- Lid of a robot's controller; 10,000 a year. Handled by pupils, indoors.
- Datum: centre of the board's top face, level with the base's rim; y to the rear.
- Base: 88 × 104 mm, corner radius 7 mm, with a rebate 1.7 mm deep from 1.1 mm inside its edge. ST2.9 screws come up through the board at (±36, ±44) and reach 9.2 mm above it.
- Socket strips, 8.5 mm high, three contacts deep at 2.54 mm: 8 ports at (-6, 9), 22 at (0, 26). Plugs have 6 mm pins and a 1 × 1.4 mm key at the rear. A reversed plug must not touch the contacts.
- Sockets 15.5 mm high: power, 12 × 8 mm, at (32, 10); jacks, 11.2 × 11.5 mm, at (-22, 41), (-2, 41) and (18, 41).
- Lamps at (-34, 8) and (-28, 8).
- Switch knob through the front at x = -18, 5 mm wide, from 2 to 7 mm above the board, sliding ±2 mm.
- A 0.17 kg battery is strapped on top, ahead of y = 0.5.

The reversed plug sets the height. Its key lands on the lid, and its 6 mm pins must then end above contacts that are 8.5 mm up. With the top at 16 mm they stop 1.5 mm short. The same height hides the 15.5 mm sockets and gives the battery a flat seat.

Each port has its own keyway, 1.3 mm wide, behind the strip's window. The other windows follow their sockets with 0.4 mm all round.

I mould the lid in ABS, which is tough and takes tapping screws. Walls are 2.2 mm, with 1° of draft and a rounded top edge. A lip 1 mm thick and 1.5 mm high drops into the base's rebate. Four 5.8 mm bosses press on the board, so the same screws clamp both.

The switch slot is 12 mm wide and open at the rim. The lid therefore lifts straight off over the knob, and the mould needs no slide.

The part in CadQuery (millimetres):

```python
"""Controller cover. z = 0 is the base's underside, 8 mm below the board's top face."""

import cadquery as cq

DRAFT = 1.0
CASE_WALL = 2.2
CASE_R = 7.0
CASE_EDGE = 2.5
BOSS_D = 5.8
BOSS_PILOT = 2.3
LIP_W = 1.0
LIP_H = 1.5
CASE_H = 24.0
CONTROLLER = (88.0, 104.0)
CONTROLLER_SPLIT = 8.0
CONTROLLER_POSTS = [(x, y) for x in (-36, 36) for y in (-44, 44)]
PORT_PITCH = 2.54
PLUG_KEY, KEY_PLAY = (1.0, 1.4, 12.0), 0.3  # a rib on the plug's ground side, and a keyway to each port
MOTOR_PORTS, MOTOR_PORTS_AT, SIGNAL_PORTS, SIGNAL_PORTS_AT = 8, (-6.0, 9.0), 22, (0.0, 26.0)
JACK = (11.2, 11.5, 15.5)
JACKS_AT = [(-22.0, 41.0), (18.0, 41.0), (-2.0, 41.0)]  # two receivers and the programmer
POWER_SOCKET = (12.0, 8.0, 15.5)
POWER_AT = (32.0, 10.0)
SWITCH = (22.0, 11.0, 9.0)
SWITCH_SLOT = 12.0
SWITCH_X = -18.0
LAMPS_AT, LAMP_HOLE = [(-34.0, 8.0), (-28.0, 8.0)], 3.0


def rounded_rect(length, width, radius):
    return cq.Sketch().rect(length, width).vertices().fillet(radius)


def case_body(size, split, height, inset=0.0):
    """One half of a case, or the room in it, drafted upward from the split."""
    body = (
        cq.Workplane("XY", origin=(0, 0, split))
        .placeSketch(rounded_rect(size[0] - 2 * inset, size[1] - 2 * inset, CASE_R - inset))
        .extrude(height, taper=DRAFT)
    )
    if height > 2 * LIP_H:
        body = body.faces(">Z").edges().fillet(max(CASE_EDGE - inset, 0.8))
    return body


def port_windows(at, ports):
    """The opening over a socket strip, and a keyway behind each port."""
    width = 3 * PORT_PITCH + KEY_PLAY
    keyways = [((at[0] + (k - (ports - 1) / 2) * PORT_PITCH, at[1] + width / 2), (PLUG_KEY[0] + KEY_PLAY, 2 * PLUG_KEY[1] + KEY_PLAY)) for k in range(ports)]
    return [(at, (ports * PORT_PITCH + KEY_PLAY, width)), *keyways]


CONTROLLER_WINDOWS = port_windows(MOTOR_PORTS_AT, MOTOR_PORTS) + port_windows(SIGNAL_PORTS_AT, SIGNAL_PORTS)
CONTROLLER_WINDOWS += [(at, (length + 0.8, width + 0.8)) for at, (length, width, _) in [(POWER_AT, POWER_SOCKET), *[(at, JACK) for at in JACKS_AT]]]
CONTROLLER_WINDOWS += [(at, (LAMP_HOLE, LAMP_HOLE)) for at in LAMPS_AT]
CONTROLLER_NOTCHES = [(SWITCH_X, SWITCH_SLOT, SWITCH[2])]
size = CONTROLLER
split = CONTROLLER_SPLIT
posts = CONTROLLER_POSTS
windows = CONTROLLER_WINDOWS
notches = CONTROLLER_NOTCHES

height = CASE_H - split
outside, room = case_body(size, split, height), case_body(size, split, height - CASE_WALL, CASE_WALL)
lip_outside, lip_inside = [
    cq.Workplane("XY", origin=(0, 0, split))
    .placeSketch(rounded_rect(size[0] - 2 * inset, size[1] - 2 * inset, CASE_R - inset))
    .extrude(-LIP_H)
    for inset in (CASE_WALL - LIP_W, CASE_WALL)
]
bosses = (
    cq.Workplane("XY", origin=(0, 0, split))
    .pushPoints(posts)
    .circle(BOSS_D / 2)
    .extrude(height - CASE_WALL, taper=-DRAFT / 2)
)
pilots = (
    cq.Workplane("XY", origin=(0, 0, split))
    .pushPoints(posts)
    .circle(BOSS_PILOT / 2 + 0.05)
    .extrude(height - CASE_WALL, taper=DRAFT / 2)
)
cover = outside.cut(room).union(lip_outside.cut(lip_inside)).union(bosses).cut(pilots)

for (x, y), (length, width) in windows:
    window = (
        cq.Workplane("XY", origin=(x, y, CASE_H))
        .placeSketch(rounded_rect(length, width, 0.3))
        .extrude(-CASE_WALL)
    )
    cover = cover.cut(window)

for x, width, high in notches:
    notch = (
        cq.Workplane("XZ", origin=(0, -size[1] / 2, 0))
        .polyline([
            (x - width / 2 - 0.3, split - LIP_H),
            (x + width / 2 + 0.3, split - LIP_H),
            (x + width / 2, split + high),
            (x - width / 2, split + high),
        ])
        .close()
        .extrude(-CASE_WALL - 0.5)
    )
    cover = cover.cut(notch)

result = cover
```
